A window robot clings to the glass by vacuum, which its fan draws from a chamber between two mouldings. This part closes the joint. The datum is the chamber's centre, at the height of its wall's top.

- Wall below: top face 1.8 mm wide, round an opening of 94 × 38 mm with 6 mm corners.
- Lid above: flat, 1.4 mm over the wall when screwed down. A rib hangs 1.3 mm down from it, with an outline of 91.6 × 35.6 mm.
- Gear housings stand 50.7 mm from the centre at both ends.
- Vacuum inside: 2.8 kPa; damp air, 0 to 40 °C.
- The lid is fitted from above and may be lifted for repair.
- One a robot, 100,000 a year.

The joint is wide and the pressure tiny, so softness counts for more than strength: a stiff seal would bow the lid between its screws. I choose closed-cell foam 2 mm thick. The 1.4 mm gap squeezes it by 30%, which takes up some warp in both mouldings. Closed cells keep the damp out.

The ring is 4 mm wide over a 1.8 mm wall, so it still covers the wall if it lies 1 mm to one side. That makes it 99.8 × 43.8 mm outside, short of the gear housings. Its inside, 91.8 × 35.8 mm, slips over the lid's rib with 0.1 mm all round. The rib places it and stops the vacuum from drawing it inward.

It is cut from self-adhesive sheet with a steel-rule die. The sticky side goes to the lid, so it can't fall off as the lid comes down, and it lifts away with it.

CAD program (CadQuery, mm):

```python
"""Chamber gasket."""

import cadquery as cq

POCKET_WALL = 1.8
DUCT_L = 94
DUCT_W = 38
DUCT_CORNER = 6
GASKET_W = 4
GASKET_T = 2


def duct_prism(grow=0.0):
    return (
        cq.Workplane("XY")
        .rect(DUCT_L + 2 * grow, DUCT_W + 2 * grow)
        .extrude(GASKET_T)
        .edges("|Z")
        .fillet(DUCT_CORNER + grow)
    )


result = duct_prism((POCKET_WALL + GASKET_W) / 2).cut(
    duct_prism((POCKET_WALL - GASKET_W) / 2)
)
```
